Design the weather cover for a 12 kV outdoor bushing. Heights are from the top of its earthed aluminium flange.

- The cover is bonded to an epoxy core: Ø49 up to 6 mm, narrowing to Ø39 at 12 mm, then straight to 210 mm. The live terminal starts just above.
- The flange's top is Ø54. Water must not reach the joint between flange and epoxy.
- The surface path from flange to terminal must be at least 372 mm, in rain and dirty air.
- A terminal cap hangs down to 198 mm, with a mouth of 68 mm inside. Whatever is wider must end below it.
- Some bushings stand upright and others lean by 10°. One design serves all, and no water may stand on it in either position.
- There are six on each breaker, so 3,600 a year.

A straight cover would give only 210 mm of surface path, so it needs sheds. Four of them, two of Ø93 and two of Ø114, add about 2 × (42 + 60) mm, and the path comes to some 410 mm.

They are 40 mm apart, with the top one wide and the rest alternating. Water dripping from a wide shed falls 10.5 mm outside the narrow one below. On a leaning bushing it drifts 40 × tan 10° = 7 mm, and still misses.

The sheds' upper sides fall by 12°. On the high side of a bushing that leans 10°, 2° are left to drain them. The top shed ends at 171 mm, well under the cap.

The cover is high-temperature-cured silicone, injected onto the primed core, so it bonds without a gap for water. It is 3.5 mm thick on the trunk. Its foot is Ø56 and covers the flange's Ø54 top. That top must be primed as well: the silicone's bond to it, a ring 2.5 mm wide round the Ø49 core, seals the joint to the epoxy.

The model, in build123d:

```python
"""Bushing sheds. z = 0 lies 34 mm below the flange's top, where the cover begins."""

from math import radians, tan
from build123d import *

SEAT_H = 12
COLLAR_H = 22
FOOT_Z = SEAT_H + COLLAR_H
FOOT_D, FOOT_H, TRUNK_D, TRUNK_TOP = 56, 11, 46, 244
SHED_Z, SHED_PITCH, SHED_D, SHED_RIM, SHED_SLOPE = 76, 40, (93, 114, 93, 114), 2, 12
CORE_D = 39
CORE_FOOT = 49


def outline(points, plane=Plane.XY):
    """A polygon through (x, y) or (x, y, corner radius)."""
    with BuildSketch(plane) as sketch:
        Polygon(*[p[:2] for p in points], align=None)
        for x, y, radius in (p for p in points if len(p) == 3):
            fillet(sketch.vertices().sort_by_distance((x, y, 0))[0], radius)
    return sketch.sketch


def half_section(points):
    """(radius, z) points of a round piece."""
    return outline(points, Plane.XZ)


CORE_SHOULDER = [(CORE_FOOT / 2, FOOT_Z), (CORE_FOOT / 2, FOOT_Z + 6), (CORE_D / 2, FOOT_Z + 12), (CORE_D / 2, TRUNK_TOP)]

trunk = TRUNK_D / 2
points = [(FOOT_D / 2, FOOT_Z), (FOOT_D / 2, FOOT_Z + FOOT_H, 3), (trunk, FOOT_Z + FOOT_H + 4, 4)]
for k, d in enumerate(SHED_D):
    z = SHED_Z + k * SHED_PITCH
    points += [(trunk, z - 1, 2), (d / 2, z, 0.8), (d / 2, z + SHED_RIM, 0.8), (trunk, z + SHED_RIM + (d / 2 - trunk) * tan(radians(SHED_SLOPE)), 4)]
with BuildPart() as sheds:
    revolve(half_section([*points, (trunk, TRUNK_TOP, 2), *CORE_SHOULDER[::-1]]))

result = sheds.part
```
